- Right outer wall of a switchgear base: carries the gas tank's side and closes a cable bay.
- Millimetres in from the outer face, back from the unit's front, up from the floor.
- Tank wall, 6 in: 5 mm holes at 600 up (181/266/351/436 back), 449 up (520/604/688 back), and 463 back (484/562 up), these two over 4 mm spacers.
- Cabinet side: same plane, above 590, to 170 back.
- Bay fittings bear 6 in: at 224/427 back (54/200 up); at 508 back (59/174/289/404 up).
- Cable cover: studs with 8 necks and 16 heads, 18 in, 50 back, 160/480 up. It lifts 14 to tip, 20 to come off, and is earthed through them.
- Sill: holes 20 in, 11/31 up.
- Earth bar, 30 × 5: enters sideways, 490 to 495 back, 107 up.
- Rear panel: 723 back; holes 18 in (40/220/400 up).
- M12 floor bolts: 20 in, 110/465 back.
- Load: half of 330 kg.
- 600 a year, indoors; the unit's enclosure is IP4X.

One 2 mm DC01 sheet meets neighbours on several planes, so it is turret punched and bent. The turret also forms the raised seats; a die for so large a panel would not pay at 600 a year.

- **Seats:** eight, pressed 4 mm in to sink the rivet heads.
- **Top:** the sheet steps in 4 mm and lies flat on the tank's wall. Seven rivets there share 330 × 9.81 / 2 = 1.6 kN, 0.23 kN each. At 463 back the sheet stands 4 mm off the wall, so two more rivets pass through spacers; they are not counted on for the load.
- **Front:** a 32 mm jamb has keyholes, 18 mm wide for the studs' heads and 10 mm for their necks.
- **Foot and rear:** a 36 mm foot takes the floor bolts, a 30 mm flange the rear panel.
- **Slot:** 14 × 36 mm, so the earth bar can slide in after the base is riveted.

The powder coat is masked at keyholes and rivet seats, because earth bonding runs through them.

IP4X keeps out a 1 mm wire, so the wall has no spare holes or seats: even a 5 mm hole left open would miss it. The open slot misses it too, and lets a finger reach into the 12 kV cable bay. Two 5 mm holes at 474 back, 93/121 up, where the rivets clear the gland plate's rim, therefore take a plate that shuts it. This plate is asked of the base's designer: 2 mm steel, 468 to 502 back and 83 to 131 up, which laps the slot by at least 6 mm. Once the earth bar is in, it is put against the wall's inner face through the cable bay and riveted from outside. The bay's fittings leave 4 mm for it there, and only the rivets' heads stand out. Gaps over 1 mm along the wall's edges, such as the 4 mm one at the spacers, must be sealed at assembly.

The model, in CadQuery:

```python
"""Base side right."""

import math
import cadquery as cq

WIDTH = 1000
DEPTH = 725
SHEET = 2  # most panels, bent to an inside radius of one thickness
BEND = 2 * SHEET
RIVET_HOLE = 5
CLEAR = {3: 3.4, 4: 4.5, 5: 5.5, 6: 6.6, 8: 9, 10: 11, 12: 13.5}  # clearance holes by thread
TANK_X = 494
TANK_FRONT = 170
TANK_FLOOR = 614
TANK_SUMP = 463
CELL_W = 330
CELL_FRONT = 50
JAMB_W, JAMB_TOP = 32, 556
JOGGLE = WIDTH / 2 - SHEET - TANK_X
JOGGLE_RUN, STRIP_H = 11, 29
SIDE_STEP, CABINET_FOOT = 475, 590
DIMPLE_D, DIMPLE_H = 16, 4
RUNNER_Y = (224, 427)
RUNNER_Z = (54, 200)
BACK_RIVETS = [(508, 59 + 115 * i) for i in range(4)]
STRIP_RIVETS = [(181 + 85 * i, 600) for i in range(4)] + [(520 + 84 * i, 449) for i in range(3)]
STEP_RIVETS = [(463, 484), (463, 562)]
SILL_RIVETS = [(x, z) for x in (-145, 145) for z in (11, 31)]
EARTH_SLOT = (482, 496, 89, 125)
SLOT_RIVETS = [(474, 93), (474, 121)]  # for the plate that shuts the slot once the earth bar is in
ANCHOR_Y = (110, 465)  # M12 floor bolts, reached from the cable compartments with the gland plates out
REAR_RIVETS = [(x, z) for x in (-482, 482) for z in (40, 220, 400)]
COVER_LIFT = 14
HOOK_X = 147
HOOK_Z = (160, 480)
HOOK_HEAD, HOOK_NECK, HOOK_PLAY = 16, 8, 1  # a cover's studs, and their play all round in the keyholes
COVER_OFF = 20


def front(y):
    """A workplane in x and z; negative extrusions run toward +y."""
    return cq.Workplane("XZ", origin=(0, y, 0))


def flange(workplane, width, way=1):
    """The section of a bent flange, its outer corner at the workplane's origin."""
    return (
        workplane.moveTo(-width, 0)
        .lineTo(-BEND, 0)
        .tangentArcPoint((0, way * BEND), relative=False)
        .lineTo(0, way * (BEND + 1))
        .lineTo(-SHEET, way * (BEND + 1))
        .lineTo(-SHEET, way * BEND)
        .tangentArcPoint((-BEND, way * SHEET), relative=False)
        .lineTo(-width, way * SHEET)
        .close()
    )


def joggled(y0, y1, foot, top):
    """A side's upper part, stepped in at its top to lie on the tank's lip."""
    low, high = top - STRIP_H - JOGGLE_RUN, top - STRIP_H
    mitre = SHEET * math.tan(math.atan2(JOGGLE, JOGGLE_RUN) / 2)
    inner = -JOGGLE - SHEET
    strip = (
        front(y0)
        .polyline([(0, foot), (0, low), (-JOGGLE, high), (-JOGGLE, top),
                   (inner, top), (inner, high - mitre), (-SHEET, low - mitre), (-SHEET, foot)])
        .close()
        .extrude(y0 - y1)
    )
    for x, z, radius in [(0, low, BEND), (-SHEET, low - mitre, SHEET),
                         (-JOGGLE, high, SHEET), (inner, high - mitre, BEND)]:
        corner = cq.selectors.NearestToPointSelector((x, (y0 + y1) / 2, z))
        strip = strip.edges(corner).fillet(radius)
    return strip


def dimples(x, seats):
    """Embossed seats that sink toward -x from the plane at x."""
    top = DIMPLE_D / 2
    cone = cq.Solid.makeCone(top + DIMPLE_H, top, DIMPLE_H, cq.Vector(0, 0, 0), cq.Vector(0, 0, -1))
    return cq.Workplane("YZ", origin=(x, 0, 0)).pushPoints(seats).eachpoint(lambda loc: cone.moved(loc), True)


start, end, relief = CELL_FRONT + BEND, DEPTH - BEND, 4
root = TANK_SUMP - STRIP_H - JOGGLE_RUN - relief

web = cq.Workplane("XY").box(SHEET, end - start, root - BEND - 1, centered=False).translate((-SHEET, start, BEND + 1))
web = web.union(joggled(start, SIDE_STEP, root, TANK_FLOOR).edges("|X and >Z and >Y").fillet(22))
web = web.union(joggled(SIDE_STEP + relief, end, root, TANK_SUMP))
web = web.cut(
    cq.Workplane("XY")
    .box(JOGGLE + SHEET, TANK_FRONT + 0.5 - start, TANK_FLOOR - CABINET_FOOT + 0.5, centered=False)
    .translate((-JOGGLE - SHEET, start, CABINET_FOOT - 0.5))
)

# foot
web = web.union(flange(front(start + relief), 36).extrude(-(end - start - 2 * relief)))
# rear flange
web = web.union(flange(cq.Workplane("XY", origin=(0, DEPTH, 0)), 30, way=-1).extrude(root - relief))

web = web.cut(
    cq.Workplane("YZ")
    .pushPoints(STRIP_RIVETS + STEP_RIVETS + SLOT_RIVETS)
    .circle(RIVET_HOLE / 2)
    .extrude(-JOGGLE - SHEET)
)
web = web.cut(cq.Workplane("XY").pushPoints([(-20, y) for y in ANCHOR_Y]).circle(CLEAR[12] / 2).extrude(SHEET))
web = web.cut(
    front(DEPTH).pushPoints([(x - WIDTH / 2, z) for x, z in REAR_RIVETS[3:]]).circle(RIVET_HOLE / 2).extrude(SHEET)
)

# jamb, keyholes, dimples and the earth bar's slot
seats = [(y, z) for y in RUNNER_Y for z in RUNNER_Z] + BACK_RIVETS
half = CELL_W / 2
hook = HOOK_X - half
wall = web.union(flange(cq.Workplane("XY", origin=(0, CELL_FRONT, 0)), JAMB_W).extrude(JAMB_TOP))
wall = wall.union(dimples(-SHEET, seats)).cut(dimples(0, seats))
wall = wall.cut(cq.Workplane("YZ").pushPoints(seats).circle(RIVET_HOLE / 2).extrude(-DIMPLE_H - SHEET))

y0, y1, z0, z1 = EARTH_SLOT
wall = wall.cut(
    cq.Workplane("YZ")
    .center((y0 + y1) / 2, (z0 + z1) / 2)
    .rect(y1 - y0, z1 - z0)
    .extrude(-DIMPLE_H - SHEET)
    .edges("|X")
    .fillet(2)
)

# keyholes, kept free of paint like the rivets' seats
for low, high, stud in [(COVER_LIFT, COVER_OFF, HOOK_HEAD), (HOOK_PLAY, COVER_LIFT, HOOK_NECK)]:
    wide = stud + 2 * HOOK_PLAY
    wall = wall.cut(
        front(CELL_FRONT)
        .pushPoints([(hook, z + (low + high) / 2) for z in HOOK_Z])
        .slot2D(high - low + wide, wide, 90)
        .extrude(-SHEET)
    )
wall = wall.cut(
    front(CELL_FRONT).pushPoints([(x - half, z) for x, z in SILL_RIVETS[2:]]).circle(RIVET_HOLE / 2).extrude(-SHEET)
)

result = wall
```
